On a rack gripper, a spring pushes this part down on a 3 mm sheet tab and an air cylinder lifts it by 47 mm. It must press the tab flat and also lock it against sliding, with up to 120 N sideways. The tab has a 12.5 mm hole, and the 8 mm shelf below has the same.

Heights count up from the tab's top face, with the clamp shut. The cylinder's rod, M10 × 1.25, ends at 80.5 and has 22 mm of thread, with a 5 mm lock nut. The cylinder's nose is at 155.5. The spring is 23 mm inside and surrounds this part. It acts through a loose collar with 125 to 190 N; the collar rests on a 5 mm cross pin whose axis is at 6.

The part is screwed on and locked before the spring goes over it. 300 a year.

Everything here is round and on one axis, so the jaw is turned from C45 bar, which stands the wear, then tumbled, and zinc-plated against rust.

The stem is 22 mm thick. It guides the spring with 0.5 mm to spare all round and leaves a broad shoulder to press the tab. It is 93 mm long, so the rod engages by 12.5 mm. The M10 × 1.25 thread is 17 mm deep, which leaves room to set the height. Open, jaw and nut reach 93 + 5 + 47 = 145 mm, 10.5 mm short of the cylinder's nose.

Below the shoulder a 12 mm nose, 9 mm long, passes the 3 mm tab and enters the shelf by 6. It locks the rack in shear, so the clamp doesn't rely on friction. A 2 mm chamfer finds the hole.

The 5.1 mm cross hole has two uses. It takes a tommy bar while the lock nut is tightened, and later the collar's pin.

The model, in OpenSCAD:

```openscad
// Clamp jaw. It is screwed on and locked by the rod's nut, with a tommy bar in its cross hole, before the spring goes over it.
// Z counts down from its threaded top end, so the tab's top face lies at z = 93.

$fn = 96;

LEAD = 0.5;  // lead-in chamfers
ROD_D = 10;
JAW_H = 93;
JAW_STEM = 22;
JAW_FOOT = 12;
JAW_NOSE = 12;
JAW_NOSE_L = 9;
COLLAR_WEB = 3.5;
COLLAR_PIN = [5, 30];

JAW_CHAMFER = 2;
JAW_THREAD_DEPTH = 17;
COLLAR_SEAT = JAW_H - JAW_FOOT;
COLLAR_PIN_Z = COLLAR_SEAT + COLLAR_WEB + COLLAR_PIN[0] / 2;
eps = 0.01;

// A profile of (radius, height), revolved about Z.
module jaw() {
    rotate_extrude()
        polygon([
            [0, 0],
            [JAW_STEM / 2 - JAW_CHAMFER, 0],
            [JAW_STEM / 2, JAW_CHAMFER],
            [JAW_STEM / 2, JAW_H - LEAD],
            [JAW_STEM / 2 - LEAD, JAW_H],
            [JAW_NOSE / 2, JAW_H],
            [JAW_NOSE / 2, JAW_H + JAW_NOSE_L - JAW_CHAMFER],
            [JAW_NOSE / 2 - JAW_CHAMFER, JAW_H + JAW_NOSE_L],
            [0, JAW_H + JAW_NOSE_L]
        ]);
}

difference() {
    jaw();

    // rod thread
    translate([0, 0, -eps])
        cylinder(d = ROD_D, h = JAW_THREAD_DEPTH + eps);

    // collar pin
    translate([0, 0, COLLAR_PIN_Z])
        rotate([0, 90, 0])
            cylinder(d = COLLAR_PIN[0] + 0.1, h = JAW_STEM + 1, center = true);
}
```
